The wall behind a hand wash sink needs a cover to at least 300 mm above the deck that also carries a soap dispenser. The datum is the middle of the deck's rear edge, at its top. The deck is 330 mm wide with a rear skirt 24 mm deep, which holds M5 nuts 14 mm down, in the middle and 82 mm either side. The wall is 7 mm behind the skirt's face. The dispenser's back plate takes two M3 screws, 150.5 and 83.5 mm left and 224.5 mm up; the dispenser hides the area from 70 to 164 mm left and 165 to 315 mm up. A hand may push it with 100 N. Splashes must not get behind, and cleaning is daily. At most 400 mm wide. Yearly need: 3,000.

To keep water out, the cover must close against both wall and deck. It is 1 mm 304, 350 mm wide, and rises 330 mm above the deck.

Its rim slopes back at 30 degrees over 10 mm. With the sheet's thickness that spans the 7 mm to the wall, where silicone seals it, and the slope stiffens the sheet. Folds can't run round the 17 mm upper corners, so the rim is pressed from a laser-cut blank.

A tongue 326 mm wide laps the whole depth of the skirt, with three 5.5 mm holes for the M5 screws. It lies behind the skirt, where water running down the cover would creep in, so the whole lap is bedded in silicone before it is screwed up. Two 4.2 mm holes take M3 clinch nuts for the dispenser.

The push on the dispenser would dent a sheet standing clear of the wall. A pressed dimple at 270 mm up therefore reaches back to the wall and takes a 5 mm screw. It lies behind the dispenser, so no screw head shows. All holes are pierced after pressing, so that forming can't shift them.

CAD program (CadQuery, mm):

```python
"""Backsplash, seen from the front: X runs right, Y up and Z forward.

The middle of the deck's rear edge, at its top, is at (0, 170, 0).
"""

import cadquery as cq
from math import cos, radians, tan

SHEET = 1
RIM_Z = 170
SKIRT = 24
SPLASH_W, SPLASH_TOP, SPLASH_RIM, SPLASH_SLOPE, SPLASH_R, SPLASH_FOOT_R = 350, 500, 10, 30, 17, 12  # stands plumb, its rim sealed to the wall
SPLASH_SCREWS = (-82, 0, 82)
SPLASH_SCREW_Z = 156
SMALL_CLINCH_D = 4.2
WALL_GAP = 7
DIMPLE_Z, DIMPLE_D, DIMPLE_HOLE = 440, 16, 5.5  # a 5 mm wall screw holds the backsplash behind the dispenser
SOAP_X = -117
SOAP_Z = 331
SOAP_SCREWS = ((-33.5, 63.5), (33.5, 63.5))


def splash_tray(under):
    """The backsplash's form, filled, up to a skin that lies so far under its face."""
    slope, wide = radians(SPLASH_SLOPE), 2 * SPLASH_RIM
    depth = wide * tan(slope) + under / cos(slope)
    height = SPLASH_TOP - 80
    outline = cq.Sketch().rect(SPLASH_W + wide, height).vertices().fillet(SPLASH_R + SPLASH_RIM)
    tray = (
        cq.Workplane("XY", origin=(0, SPLASH_TOP + SPLASH_RIM - height / 2, -depth))
        .placeSketch(outline)
        .extrude(depth - under, taper=90 - SPLASH_SLOPE)
        .faces(">Z").edges().fillet(5 - under)
    )
    deep, floor_d = WALL_GAP - SHEET, DIMPLE_D + 2 * under * tan(slope / 2)
    floor, mouth = (SOAP_X, DIMPLE_Z, -under - deep), (SOAP_X, DIMPLE_Z, -under)
    dimple = cq.Solid.makeCone(floor_d / 2, floor_d / 2 + deep / tan(slope), deep, cq.Vector(*floor))  # reaches back to the wall
    return (
        tray.cut(cq.Workplane(obj=dimple))
        .edges(cq.selectors.NearestToPointSelector(floor)).fillet(4 + under)
        .edges(cq.selectors.NearestToPointSelector(mouth)).fillet(5 - under)
    )


def splash_outline():
    height = SPLASH_TOP - RIM_Z
    tongue = (  # tongue behind the skirt
        cq.Workplane("XY", origin=(0, RIM_Z - SKIRT / 2, 0))
        .box(SPLASH_W - 2 * SPLASH_FOOT_R, SKIRT, 2 * SPLASH_RIM)
    )
    return (
        cq.Workplane("XY", origin=(0, RIM_Z + height / 2, 0))
        .box(SPLASH_W, height, 2 * SPLASH_RIM)
        .edges("|Z and >Y").fillet(SPLASH_R)
        .edges("|Z and <Y").fillet(SPLASH_FOOT_R)
        .union(tongue)
    )


SPLASH_HOLES = [*[(5.5, (x, SPLASH_SCREW_Z, 0)) for x in SPLASH_SCREWS], *[(SMALL_CLINCH_D, (SOAP_X + x, SOAP_Z + z, 0)) for x, z in SOAP_SCREWS],
                (DIMPLE_HOLE, (SOAP_X, DIMPLE_Z, SHEET - WALL_GAP))]

result = splash_tray(0).cut(splash_tray(SHEET)).intersect(splash_outline())
for d, at in SPLASH_HOLES:
    result = result.cut(cq.Workplane("XY", origin=at).circle(d / 2).extrude(-SHEET))
```
